- Closes the gap in an open aircraft frame beside the pilot's hip. One each side; 24 a year.
- Datum: where the axes of the waist rail and rear diagonal cross. s runs forward along the rail, t down, in the plane of the tubes.
- Waist rail: 40 mm tube at t = 0.
- Side bar: 25 mm tube, parallel to it at t = 191.
- Diagonals: 30 mm tubes from s = 0 and s = 1,395, leaning toward each other at 38° and 40° to the rail.
- M5 threaded supports, flush with that plane, at (185, 36), (675, 36), (1165, 36), (337, 162) and (1057, 162). They may stray by 0.7 mm.
- Airflow at 60 km/h, sun, splashes. Mass matters.

Air at 60 km/h presses with about 170 Pa, which is 28 N on the whole panel, or some 6 N a screw. So this is a light cover, not a structural skin. It is laser-cut from 1 mm 5052 aluminium sheet and deburred, and weighs about 440 g; at 1.5 mm it would weigh 660 g. 5052 stands up to sun and splashes without paint.

The outline follows the four tubes and keeps 4 mm off each, which clears the weld beads. That makes a trapezium about 1,275 mm long at the top, 900 at the bottom and 150 high, with 4 mm corners.

The five holes are 6.5 mm for M5 screws, which takes up the scatter of the supports. There are no folds or countersinks, so the same flat piece, turned over, fits the other side.

1.5 mm ASA sheet would save 180 g, but it can't take the sun's heat. When both warm by 40 K, ASA outgrows the aluminium frame by 1.4 mm between the middle screw and an end one, 490 mm away; once the supports have strayed by 0.7 mm, a hole has only 0.05 mm left. An ASA sheet then bows between its screws, and in frost it pulls at them. ASA also melts under a laser and gives off hydrogen cyanide. The aluminium sheet grows with the frame, and is nine times as stiff as the ASA one.

CAD program (OpenSCAD, mm):

```openscad
// Upper side panel, seen from outside on the right: x is the brief's s, y is -t (up), and the face at z = 0 lies on the supports.

$fn = 96;
eps = 0.1;

MAIN = 40;  // tube diameters
BRACE = 30;
LIGHT = 25;
PITCH = 7.4;  // the waist falls toward the nose
WAIST = [12, 0, 582];
WAIST_Y = 320;
KINK_U = 810;
DIAGONAL_U = [-615, 780];  // the diagonals aim at one point under the skid's axis
VEE = [50, 254, 15];
SIDE_BAR_AT = 0.34;
TAB_HOLE = 16;
PANEL_HOLE_D = 6.5;  // for M5, with room for the welded tabs to stray
PANEL_T = 1;  // 5052 aluminium sheet, which grows with the frame in the sun
PANEL_GAP = 4;
CORNER_R = 4;
WAIST_TABS = [380, 870, 1360];  // from the waist's rear kink
BAR_TABS = [90, -110];  // from the side bar's rear end, or from its front end if negative

// In the panel's plane, the waist's axis is y = 0 and the rear diagonal starts at x = 0.
from_waist = VEE - WAIST;
vee = [
    from_waist.x * cos(PITCH) - from_waist.z * sin(PITCH) - DIAGONAL_U[0],
    -norm([from_waist.x * sin(PITCH) + from_waist.z * cos(PITCH), WAIST_Y - VEE.y])
];
rear = [0, 0];
front = [DIAGONAL_U[1] - DIAGONAL_U[0], 0];
bar_a = rear + (vee - rear) * SIDE_BAR_AT;
bar_b = front + (vee - front) * SIDE_BAR_AT;

top_y = -MAIN / 2 - PANEL_GAP;
bottom_y = bar_a.y + LIGHT / 2 + PANEL_GAP;

// The panel's edge at height y, clear of the diagonal that runs from start to the vee.
function beside(start, y) =
    let (way = vee - start, clearance = BRACE / 2 + PANEL_GAP)
    [start.x + (way.x * y - sign(way.x) * clearance * norm(way)) / way.y, y];

tab_holes = [
    for (at = WAIST_TABS) [at - KINK_U - DIAGONAL_U[0], -MAIN / 2 - TAB_HOLE],
    for (at = BAR_TABS) [(at >= 0 ? bar_a.x : bar_b.x) + at, bar_a.y + LIGHT / 2 + TAB_HOLE]
];

module outline() {
    offset(r = CORNER_R)
        offset(delta = -CORNER_R)
            polygon([
                beside(rear, bottom_y),
                beside(front, bottom_y),
                beside(front, top_y),
                beside(rear, top_y)
            ]);
}

difference() {
    linear_extrude(height = PANEL_T)
        outline();
    for (p = tab_holes)
        translate([p.x, p.y, -eps])
            cylinder(d = PANEL_HOLE_D, h = PANEL_T + 2 * eps);
}
```
